- Holds the two motor-driven wheels that throw the ball, above and below a launcher's barrel.
- Datum: barrel axis x, from the tilt axis; z through both wheels.
- Wheels: 98 x 24 mm, centred at x 143, z ±67.5, shafts along y. The gap between them must stay at 37 mm.
- Motors: the upper on the −y side, the lower on the +y side. Each mount seats at 24 mm from the middle plane with a 35.7 mm round pilot, and takes three 2.9 mm tapping screws on 26.3 mm radius, at 36, 156 and 276° from −x, counted away from the barrel.
- Filler sleeve on the 50 mm barrel: x 47 to 95, 71 mm round, squared out 19.7 mm toward each arm's side; its 56.8 mm tube goes on to x 44.5. It enters from the front. Two M3 screws at x 90, ±y, go into the barrel.
- Loads: about 50 N along x at each wheel per throw; 0.3 kg a motor unit, jolts of 3 g.
- In view; 4,000 a year.

The gap between the wheels sets the grip on the ball, so both wheels hang on one piece. It is glass-filled nylon, moulded and painted. Each motor's pilot sits in a 36 mm eye of the same moulding, and no adjustment is needed.

A hub of 38.5 mm radius encloses the sleeve, with a 2.5 mm lip at the rear for it to stop on. Its front end at x 95 stays about 7 mm clear of the wheels. Two flat arms leave it on opposite sides, each the other turned by half a turn, so the motors balance across the barrel.

The arms are 4 mm thick, from 20 to 24 mm off the middle plane, 8 mm clear of the wheel's side. With the head rolled flat, a jolt puts 0.3 kg x 3 g = 9 N at 48 mm from the hub. On a section 37 x 4 mm that is 4.4 MPa. The 50 N of a throw acts 22 mm beside the arm's middle and gives 11 MPa. Small bosses on the inner face give the motor's tapping screws more depth than the arm has.

CAD program (build123d, mm):

```python
"""Carrier."""

import math
from functools import cache
from build123d import *

WALL = 3  # of the hub, round the sleeve
THIN = 2.5  # lip at the hub's rear
DRAFT = 1
RIB_DRAFT = 0.6
SEAM = 0.3  # from the arm's inner face in to the sleeve's flat
CLEAR = {2.9: 3.3, 3: 3.4, 4: 4.5, 4.2: 4.6, 5: 5.5}  # clearance hole for each screw
PILOT = {2.9: 2.3, 4.2: 3.3}  # core hole for each tapping screw
BARREL_D = 50
HUB_FROM, HUB_TO, HUB_R, HUB_BLEND, HUB_SCREW_X = 44.5, 95, 38.5, 20, 90
SLEEVE_FROM = HUB_FROM + THIN
SLEEVE_TUBE = BARREL_D + 6.8
WHEEL_X = 143
WHEEL_D = 98
NIP = 37
WHEEL_Z = (WHEEL_D + NIP) / 2
ARM_IN, ARM_OUT, ARM_END_R, ARM_EYE = 20, 24, 30, 36
ARM_EDGE = [(HUB_FROM, 24), (HUB_FROM, 57), (100, 71), (WHEEL_X, WHEEL_Z + 14), (WHEEL_X, WHEEL_Z - 26), (119, 39), (HUB_TO, 33), (HUB_TO, 24)]
GUARD_LEAN = 6
CAN_SCREW_R = 26.3
CAN_SCREW_ANGLES = (30, 150, 270)
X, Y, Z = Vector(1, 0, 0), Vector(0, 1, 0), Vector(0, 0, 1)
CUT = Mode.SUBTRACT


def sin(angle):
    return math.sin(math.radians(angle))


def cos(angle):
    return math.cos(math.radians(angle))


def tan(angle):
    return math.tan(math.radians(angle))


def polar(r, angle):
    return r * cos(angle), r * sin(angle)


def side_plane(y):
    """Sketch plane with x and z of the piece, facing -y."""
    return Plane.XZ.offset(-y)


def rod(base, d, length, way=Z):
    return Solid.make_cylinder(d / 2, length, Plane(base, z_dir=way))


def peg(base, d, length, way=Z, draft=RIB_DRAFT):
    """A drafted boss or core pin, d across at its base."""
    return Solid.make_cone(d / 2, d / 2 - length * tan(draft), length, Plane(base, z_dir=way))


def cored(base, d, length, way=Z):
    """A moulded screw hole, d across at half its depth."""
    return peg(base, d + length * tan(RIB_DRAFT), length, way)


def drafted(plan, height, draft=RIB_DRAFT):
    """A sketch's face drawn up along its normal (down, if height is negative), narrowing as it goes."""
    face = plan.face()
    face = face if height > 0 else -face
    return Solid.extrude_taper(face, face.normal_at() * abs(height), draft, flip_inner=False)


def facing(at, way, along=None):
    return Plane(at, x_dir=along, z_dir=way).location


def hub_plan(radius, flat, x):
    """A circle, squared off toward each arm."""
    with BuildSketch(Plane.YZ.offset(x)) as plan:
        Circle(radius)
        for side in (-1, 1):
            Polygon((0, 0), (0, side * radius), (-side * flat, side * (radius + flat * tan(DRAFT))), (-side * flat, 0), align=None)
    return plan.sketch


def hub_room(inset):
    return drafted(hub_plan(HUB_R - WALL - inset, ARM_IN - SEAM - inset, HUB_TO), SLEEVE_FROM - HUB_TO, 0.5)


def hub_blend():
    """The hub flows into the outer face of the upper arm."""
    centre = Vector(-ARM_OUT - HUB_BLEND, math.sqrt((HUB_R + HUB_BLEND) ** 2 - (ARM_OUT + HUB_BLEND) ** 2))
    with BuildSketch(Plane.YZ.offset(HUB_FROM)) as section:
        Polygon(centre, (0, 0), (-ARM_IN, centre.Y), align=None)
        with Locations(centre):
            Circle(HUB_BLEND + 0.02, mode=CUT)
    return extrude(section.sketch, HUB_TO - HUB_FROM, X, mode=Mode.PRIVATE)


def wheel_seats():
    """Each wheel's middle: z along its shaft from the motor, y away from the barrel, leaning 6 degrees forward."""
    return [Rot(turn, 0, 0) * facing((WHEEL_X, 0, WHEEL_Z), Y, -X) * Rot(0, 0, GUARD_LEAN) for turn in (0, 180)]


def can_screws():
    return [polar(CAN_SCREW_R, angle) for angle in CAN_SCREW_ANGLES]


@cache
def carrier_moulding():
    with BuildPart() as arm:
        with BuildSketch(side_plane(-ARM_OUT)) as outline:
            Polygon(*ARM_EDGE[::-1], align=None)
            fillet(outline.vertices().filter_by(lambda v: (v.X, v.Y) == ARM_EDGE[1]), 6)
            with Locations((WHEEL_X, WHEEL_Z)):
                Circle(ARM_END_R)
                Circle(ARM_EYE / 2, mode=CUT)
        extrude(amount=ARM_IN - ARM_OUT)
    with BuildPart() as carrier:
        extrude(hub_plan(HUB_R, ARM_OUT - 1, HUB_FROM), HUB_TO - HUB_FROM)
        add([part.rotate(Axis.X, turn) for part in (arm.part, hub_blend()) for turn in (0, 180)])
        for seat in wheel_seats():
            add([seat * peg((x, y, -ARM_IN), 6.4, 6) for x, y in can_screws()])
            add([seat * cored((x, y, -ARM_OUT), PILOT[2.9], 10) for x, y in can_screws()], mode=CUT)
        add([hub_room(0), rod((HUB_FROM, 0, 0), SLEEVE_TUBE, THIN, X)], mode=CUT)
    return carrier.part


with BuildPart() as carrier:
    add(carrier_moulding())
    add(rod((HUB_SCREW_X, -HUB_R, 0), CLEAR[3], 2 * HUB_R, Y), mode=CUT)

result = carrier.part
```
